Rubber hose, 9.5 mm bore and 16 mm outside, has to stay on the plain end of an aluminium tube that is 10 mm outside with a 1 mm wall. Design the end piece that joins the tube before its assembly is furnace brazed; taking the tip of the finished hose tail as datum, the hose covers the last 20 mm and a clamp grips it from 7.5 to 14.5 mm, on the plain tube. It passes 3 L/min of inhibited water or glycol at up to 1 bar, tested at 1.5 bar, in a circuit where copper and brass are banned, and 2,400 a year are required.

The hose needs a step to catch behind, and a 10 mm tube with a 1 mm wall has none. A small piece turned from 6061 bar supplies it and brazes in the same furnace run as the tube.

A spigot 7.8 mm in diameter and 5 mm long enters the 8 mm tube bore with 0.1 mm a side for the braze. Outside, the barb tapers over 6 mm from 11 mm to 9 mm. The tip enters the 9.5 mm hose freely, and the shoulder stands 0.5 mm proud of the tube, just ahead of the clamp. At 1.5 bar the hose is pushed off with only about 14 N.

The 6.2 mm bore leaves a 0.8 mm wall in the spigot and keeps the water at 1.7 m/s.

CAD program (CadQuery, mm):

```python
"""Hose barb. Z = 0 is the shoulder, against the tube's end; the tip, the brief's datum, is at z = 6."""

import cadquery as cq

BRAZE_GAP = 0.2
TUBE_D = 10
TUBE_WALL = 1
BARB_D, BARB_L, BARB_TIP, BARB_BORE, SPIGOT_L = 11, 6, 9, 6.2, 5
SPIGOT_D = TUBE_D - 2 * TUBE_WALL - BRAZE_GAP

result = (
    cq.Workplane("XZ")
    .moveTo(BARB_BORE / 2, -SPIGOT_L)
    .lineTo(SPIGOT_D / 2, -SPIGOT_L)
    .lineTo(SPIGOT_D / 2, 0)
    .lineTo(BARB_D / 2, 0)
    .lineTo(BARB_TIP / 2, BARB_L)
    .lineTo(BARB_BORE / 2, BARB_L)
    .close()
    .revolve(360, (0, 0, 0), (0, 1, 0))
)
```
